On a fall-arrest anchor, a small pawl locks each hook and a thumb tab frees it. This spring holds the pawl in its notch and returns it.

- Positions are from the pawl's pivot axis. The pivot is a 7.85 mm sleeve, and 13 mm of its length is free between the pawl's ears.
- On one side is the hook's fixed wall, 6.5 mm from the axis. On the other is the tab's inner face, 7 mm away at 10 mm below the axis and 4.5 mm away at 38.5 mm below. The spring pushes the two apart.
- The bar passes 7.8 mm above the axis.
- The tab swings 12.6° toward the wall.
- Thumb force, 24 mm below the axis: at least 20 N at rest, at most 40 N fully pressed.
- Rain and grit get in, and nobody oils it.
- Yearly need: 20,000.

The pivot already offers a core, so a torsion coil round it needs no seat of its own. Stainless 301 spring wire stands the rain without plating.

The wire is 2 mm thick, wound to a mean diameter of 10.6 mm. The coil is then 12.6 mm across, which passes the wall at 6.5 mm from the axis, and its 8.6 mm bore runs free on the sleeve. Four and a half turns at 2.1 mm pitch take 11.5 mm of the 13 mm. The half turn brings both legs out parallel and downward, one on the wall and one behind the tab. They are 20.5 mm long.

Stiffness, with the legs' own bending counted as 0.4 turn, is 190,000 × 2⁴/(64 × 10.6 × 4.9) ≈ 0.91 N m per radian. The legs are formed 36° wider than they sit, which gives 0.57 N m at rest and 0.77 N m after the swing. At 24 mm that is 24 and 32 N.

The model, in CadQuery:

```python
"""Pawl spring, as it sits in the hook; free, its legs stand 36 degrees wider."""

import cadquery as cq

WIRE, COIL_R, COIL_PITCH, COILS = 2, 5.3, 2.1, 4.5  # torsion spring, 24 to 32 N at the middle of the tab
SPRING_LEG = 20.5


def spring_path():
    """Leg, coil about z, leg; both legs point to -y."""
    height = COILS * COIL_PITCH
    coil = cq.Wire.makeHelix(COIL_PITCH, height, COIL_R, center=cq.Vector(0, 0, -height / 2)).Edges()[0]
    leg = cq.Vector(0, -SPRING_LEG, 0)
    start, end = coil.startPoint(), coil.endPoint()
    return cq.Wire.assembleEdges([cq.Edge.makeLine(start + leg, start), coil, cq.Edge.makeLine(end, end + leg)])


path = spring_path()
result = (
    cq.Workplane("ZX", origin=(COIL_R, -SPRING_LEG, -COILS * COIL_PITCH / 2))
    .circle(WIRE / 2)
    .sweep(path, transition="transformed")
)
```
